We need 100,000 a year of the cover for a round wafer carrier. Heights from the base's shoulder, radii from the axis, in mm.

- **Ring wall on the base:** radius 51.5 to 53, 4.5 high. The shoulder reaches radius 55.5.
- **Six lugs at 60°:** out to radius 53.9, 7 long. Below each, along the anticlockwise turn from its middle: a 35° ramp down to a tooth at height 2.5, ending at −1.3; a 45° flank; a pocket at height 3.0 from −0.8; a stop at +2.4.
- **Locked position:** mouth at height 0.7.
- **Spring:** its crown pushes up on the axis, 4.5 N locked and 5.9 N passing the teeth. It needs a face 4.5 above the mouth.
- **Next carrier on top:** skirt bore radius 54.4; must not slide off. A thumb presses with 50 N.
- No loose dust inside the ring wall.
- 5 to 55 °C, acetone, gloved hands.
- Tools open straight.

Six catches must pass under the lugs and rise into their pockets. Each is 3.7 mm long and 2.3 mm high, with a 35° ramp in front and a 45° flank behind to match the lug. They clear the ring wall by 0.2 mm.

The cap is injection moulded in polypropylene, which acetone does not attack. A catch inside a wall is an undercut, so a window through the top plate above each lets a blade form it.

Those windows would admit dust. They stay outside the ring wall, and a lip 2 mm deep hangs inside it with about 0.25 mm of gap.

The top plate is 1.8 mm thick and plain underneath, so the spring's crown can slip as the cap turns. The thumb press is to be tested. Chamfers of 0.7 mm help the cap find the ring wall. A rim 1.2 mm high, broken by the windows, locates the next carrier. Eight ribs serve gloved fingers.

The part in FreeCAD (millimetres):

```python
"""Cap, mouth down: z = 0 is its mouth, 0.7 above the base's shoulder when locked."""

import math
import FreeCAD as App
import Part
from FreeCAD import Vector

WALL, PLATE_T = 1.3, 1.8  # cap's wall and the next carrier's skirt; top plate
DRAFT, SHUT_OFF = 1, 3  # on plastic, and where the mould's halves meet
PLAY = 0.2
CORNER_R = 0.3  # inside corners
OUTER_R = 55.5
RIBS, RIB_R = 8, 1
GATE_R, GATE_DEPTH = 1.25, 0.75  # dimple where the sprue is cut off
SKIRT_H = 10
RING_R, RING_T, RING_H = 53, 1.5, 4.5
LUGS = 6
TOOTH_Y, STOP_Y = -1.3, 2.4
RAMP, FLANK = 35, 45  # of tooth and catch, on the way in and on the way out
DETENT = 0.5  # depth of the pocket behind the tooth
CATCH_L, CATCH_H, CATCH_NOSE = 3.7, 2.3, 1  # heights above the cap's mouth
CHAMFER = 0.7  # of mouth and catches: it centres the cap on the ring wall
LIP_T, LIP_H = 1, 2  # dust lip inside the ring wall
STACK_T, STACK_H = 1, 1.2  # rim inside the skirt of the next carrier
SLOPE, SHUT_SLOPE = math.tan(math.radians(DRAFT)), math.tan(math.radians(SHUT_OFF))
RAMP_SLOPE, FLANK_SLOPE = math.tan(math.radians(RAMP)), math.tan(math.radians(FLANK))
BORE_R, MOUTH_R = RING_R - RING_T, OUTER_R - WALL
FOOT_R = OUTER_R + SKIRT_H * SLOPE
CAP_TOP = RING_H + PLATE_T
CAP_H = CAP_TOP + STACK_H
POCKET_Y = TOOTH_Y + DETENT / FLANK_SLOPE
ORIGIN, AXIS = Vector(0, 0, 0), Vector(0, 0, 1)


def polygon(points):
    return Part.Face(Part.makePolygon(points + points[:1]))


def half_turn(*points):
    """A profile of (radius, height) points, turned from -y over +x to +y."""
    return polygon([Vector(0, -r, z) for r, z in points]).revolve(ORIGIN, AXIS, 180)


def polar(shape, count):
    return [shape.rotated(ORIGIN, AXIS, i * 360 / count) for i in range(count)]


def grip_ribs(height):
    rib = Part.makeCone(RIB_R, RIB_R - height * SLOPE, height)
    rib.rotate(ORIGIN, AXIS, 122)  # keeps the cone's seam inside the wall
    rib.translate(Vector(OUTER_R, 0, 0))
    return polar(rib, RIBS)


def catch():
    """A catch inside the cap on +x, with the cap at its stop."""
    tip, root, top = RING_R + PLAY, OUTER_R - CORNER_R, CATCH_H + PLAY
    ring = half_turn((tip + CHAMFER, 0), (root, 0), (root, top), (tip, top), (tip, CHAMFER))
    return ring.common(Part.makeBox(OUTER_R, CATCH_L, CAP_H, Vector(0, STOP_Y - CATCH_L, -CAP_H / 2)))


def catch_window():
    """Room over a catch, open through the top plate; its floor is the flank, land and ramp"""
    tail, back, tip, flare = STOP_Y - CATCH_L, POCKET_Y + PLAY, RING_R + PLAY, CAP_H * SHUT_SLOPE
    ring = half_turn((tip, 0), (MOUTH_R, 0), (MOUTH_R + CAP_H * SLOPE, CAP_H), (tip - flare, CAP_H))
    side = polygon([
        Vector(0, tail, CATCH_H - (back - tail) * FLANK_SLOPE),
        Vector(0, back, CATCH_H),
        Vector(0, STOP_Y - (CATCH_H - CATCH_NOSE) / RAMP_SLOPE, CATCH_H),
        Vector(0, STOP_Y, CATCH_NOSE),
        Vector(0, STOP_Y + flare, CAP_H),
        Vector(0, tail - flare, CAP_H),
    ])
    return ring.common(side.extrude(Vector(OUTER_R, 0, 0)))


top, lip, stack = OUTER_R - CAP_TOP * SLOPE, BORE_R - PLAY, FOOT_R - WALL - PLAY

# Top plate, dust lip, wall and stacking rim
section = [
    (0, RING_H), (lip - LIP_T - LIP_H * SLOPE, RING_H), (lip - LIP_T, RING_H - LIP_H),
    (lip - CORNER_R, RING_H - LIP_H), (lip + CORNER_R * SLOPE, RING_H - LIP_H + CORNER_R),
    (lip + LIP_H * SLOPE, RING_H), (MOUTH_R - RING_H * SLOPE, RING_H),
    (MOUTH_R, CHAMFER), (MOUTH_R + CHAMFER, 0), (OUTER_R, 0), (top, CAP_TOP),
    (stack, CAP_TOP), (stack - STACK_H * SLOPE, CAP_H), (stack - STACK_T + STACK_H * SLOPE, CAP_H),
    (stack - STACK_T, CAP_TOP), (0, CAP_TOP),
]
cap = polygon([Vector(r, 0, z) for r, z in section]).revolve(ORIGIN, AXIS, 360)
rounded = [(top, CAP_TOP), (lip - LIP_T - LIP_H * SLOPE, RING_H), (MOUTH_R - RING_H * SLOPE, RING_H)]
cap = cap.makeFillet(CORNER_R, [
    e for e in cap.Edges
    if isinstance(e.Curve, Part.Circle)
    and any(abs(e.Curve.Radius - r) < 1e-3 and abs(e.Curve.Center.z - z) < 1e-3 for r, z in rounded)
])
cap = cap.cut(Part.makeCone(0, GATE_R, GATE_DEPTH, Vector(0, 0, CAP_TOP - GATE_DEPTH)))
cap = cap.fuse(grip_ribs(CAP_TOP) + polar(catch(), LUGS))
cap = cap.cut(polar(catch_window(), LUGS))

result = cap.removeSplitter()
Part.show(result)
```
